We need a part to hold the upper ends of two suspension rods in the robot's chassis. Measure from the midpoint between the rods. They stand at 118 mm to either side, end level with the frame's top and have M8 threads in their ends. Two frame tubes, 25 mm wide, cross at 150 mm to either side, with their tops at that same level; each offers an M6 thread on the line of the rods. A 30 mm coil spring round each rod pushes up against your part with 45 N. When the suspension hits its upper stop, each rod pushes up with 750 N. An electronics tray begins 30 mm to one side of the rod line, and there is 50 mm of free height above. Rods must stay upright and in line with their holes in the floor. Two per robot, 400 a year.

A flat plate across both tubes does the whole job, so there is nothing to fold or weld. It is laser-cut from 8 mm 6061, 330 × 45 mm, and anodised.

The rods push up 32 mm inside the frame screws, each with about 800 N when its spring is counted in. That bends the plate with 800 × 32 = 25,600 N mm, and the weakest section is at a rod's hole: (45 − 9) × 8²/6 = 384 mm³, so 67 MPa. That is well below the alloy's yield, and the plate stays stiff enough to hold the rods upright.

The 45 mm width covers the 30 mm springs all round and stays 7.5 mm clear of the tray. The rods' M8 screws pass through 9 mm holes. The frame's M6 screws have 7 mm holes, whose play lets the plate settle to the rods before it is tightened. The plate is symmetrical, so it can't be fitted the wrong way round.

CAD program (OpenSCAD, mm):

```openscad
// Spring bridge.

$fn = 96;

CROSS_X = [150, 250];
ROD_X = 118;
SPRING_BRIDGE_L = 330;
SPRING_BRIDGE_W = 45;
SPRING_BRIDGE_T = 8;
CLEAR_8 = 9;
CORNER_R = 6;
CROSS_HOLE_R = 3.5;

module bridge() {
    linear_extrude(height = SPRING_BRIDGE_T)
        difference() {
            offset(r = CORNER_R)
                square([SPRING_BRIDGE_L - 2 * CORNER_R,
                        SPRING_BRIDGE_W - 2 * CORNER_R], center = true);
            for (side = [-1, 1]) {
                translate([side * ROD_X, 0])
                    circle(d = CLEAR_8);
                translate([side * CROSS_X[0], 0])
                    circle(r = CROSS_HOLE_R);
            }
        }
}

bridge();
```
